- Two of these plates, inner faces 36 mm apart, form the lower jaw of a clamp for 500 mm PE pipe, on a site welding machine.
- Datum: pipe axis, x across, y toward the upper jaw.
- Parts of 70 mm diameter sit in the jaw at (±330, 0) and carry it on two guide rods.
- Swing bolts turn on 16 mm pins at (±375, 32). Each bolt pulls 18.8 kN, half of it on this plate.
- With no pipe in the clamp, the upper jaw's underside lies at y = 52 beyond x = ±281, and slopes down to (±254, 8). A pipe holds it 3 mm higher, so the bolts squeeze the pipe.
- M8 tie rods pass at (288, -45) and (-372, -45). An oil line's clip needs an M5 screw at (87, -299).
- Link bars lie against the jaw's ends at x = ±410.
- The clamp leans 43° about the pipe axis, with its -x side low. A frame tube passes 347 mm below the axis, nearest at (-237, -254). Another runs behind the jaw, its near face from (313, -160) to (354, -116).
- The pipe pushes lengthwise with up to 39.6 kN, shared by two clamps, and mustn't slip.
- Rain and dirt; 1,200 a year.

The plate has to hold pipe, rods and bolts in one plane, so a single flat profile carries all three. It is laser cut from 6 mm S355. Pipe seat, rod seats and pin holes are cut with stock and bored after the jaw is welded, because welding would pull finished holes out of line.

Each pin hole has 12 mm of steel above it. Half a bolt's pull gives 9,400 / (2 × 12 × 6) = 65 MPa in shear there.

Below the pipe the plate is 85 mm deep. Its outer radius of 335 mm leaves 12 mm over the lower frame tube. The straight underside of the ear leaves 5.8 mm to the tube behind the jaw, so the ear can't grow there.

Two V grooves, 0.9 mm deep, leave three ridges 0.8 mm wide in the bore. They bite into the pipe, where a smooth seat would rely on friction alone.

The split faces slope beside the pipe and guide the upper jaw into place. The ears end at x = ±410, level with the link bars' seats.

CAD program (CadQuery, mm):

```python
"""Lower jaw plate."""

from math import cos, pi, radians, sin, tan
import cadquery as cq

PIPE_D = 500
ROD_U = 330
JAW_R = 335
JAW_T = 6
GRIP_GROOVES, GRIP_DEPTH = (1.7, 4.3), 0.9  # V grooves leave narrow ridges in the bore of each plate, which bite into the pipe
EAR_U = 410
SPLIT_V = 52
PIVOT_U, PIVOT_V, PIVOT_D = 375, 32, 16
TIE_U, TIE_V = 42, -45  # tie rod, from the guide rod
NECK_D = 70
LINE_D = 8
LINE_START = 61
LINE_LEG = 24
LINE_BEND = 22
LINE_R = 24
LINE_CLIP_AT = 0.4
LINE_CLIP_REACH = 16


def polar(radius, angle):
    return radius * cos(radians(angle)), radius * sin(radians(angle))


TIES = [(side * ROD_U - TIE_U, TIE_V) for side in (-1, 1)]


def lower_jaw_blank():
    # the shallow corner under the ear, rounded in the profile
    corner = cq.Vector(386, -68)
    back = (cq.Vector(EAR_U, -36) - corner).normalized()
    on = (cq.Vector(*polar(JAW_R, -41)) - corner).normalized()
    setback = 30 * tan((pi - back.getAngle(on)) / 2)
    arc_start, arc_end = corner + back * setback, corner + on * setback

    ear = (
        cq.Workplane("XY")
        .moveTo(240, -16)
        .lineTo(282, SPLIT_V)
        .lineTo(EAR_U, SPLIT_V)
        .lineTo(EAR_U, -36)
        .lineTo(arc_start.x, arc_start.y)
        .tangentArcPoint((arc_end.x, arc_end.y), relative=False)
        .lineTo(*polar(JAW_R, -41))
        .lineTo(150, -150)
        .close()
        .extrude(JAW_T)
    )
    for x, y, r in [(282, SPLIT_V, 8), (EAR_U, SPLIT_V, 8), (EAR_U, -36, 10)]:
        ear = ear.edges("|Z").edges(cq.selectors.NearestToPointSelector((x, y, JAW_T / 2))).fillet(r)
    return (
        cq.Workplane("XY")
        .moveTo(-JAW_R, 0)
        .threePointArc((0, -JAW_R), (JAW_R, 0))
        .close()
        .extrude(JAW_T)
        .union(ear)
        .union(ear.mirror("YZ"))
    )


def pipe_seat():
    """The ridged bore of the jaw plate."""
    vees = [(PIPE_D / 2 + GRIP_DEPTH * (k == 0), z + k * GRIP_DEPTH) for z in GRIP_GROOVES for k in (-1, 0, 1)]
    return (
        cq.Workplane("XZ")
        .polyline([(0, 0), (PIPE_D / 2, 0), *vees, (PIPE_D / 2, JAW_T), (0, JAW_T)])
        .close()
        .revolve(360, (0, 0, 0), (0, 1, 0))
    )


def line_clip_position():
    """The screw of the cross line's clip; the line runs from the rear cylinder round the lower jaw to the front one."""
    bend = radians(LINE_BEND)
    # end of the straight for the bender's clamp, where the big arc round the jaw starts
    u = ROD_U - LINE_R * (1 - cos(bend)) - 2 * LINE_D * sin(bend)
    v = -LINE_START - LINE_LEG - LINE_R * sin(bend) - 2 * LINE_D * cos(bend)
    arc_r = u / cos(bend)
    arc_v = v + arc_r * sin(bend)
    half_length = LINE_LEG + LINE_R * bend + 2 * LINE_D + arc_r * (pi / 2 - bend)
    angle = (1 - 2 * LINE_CLIP_AT) * half_length / arc_r  # from the lowest point of the arc
    reach = arc_r - LINE_CLIP_REACH
    return reach * sin(angle), arc_v - reach * cos(angle)


result = (
    lower_jaw_blank()
    .cut(pipe_seat())
    .copyWorkplane(cq.Workplane("XY", origin=(0, 0, JAW_T)))
    .pushPoints([(s * ROD_U, 0) for s in (-1, 1)])
    .hole(NECK_D)
    .pushPoints([(s * PIVOT_U, PIVOT_V) for s in (-1, 1)])
    .hole(PIVOT_D)
    .pushPoints(TIES)
    .hole(9)
    .pushPoints([line_clip_position()])
    .hole(5)  # M5
)
```
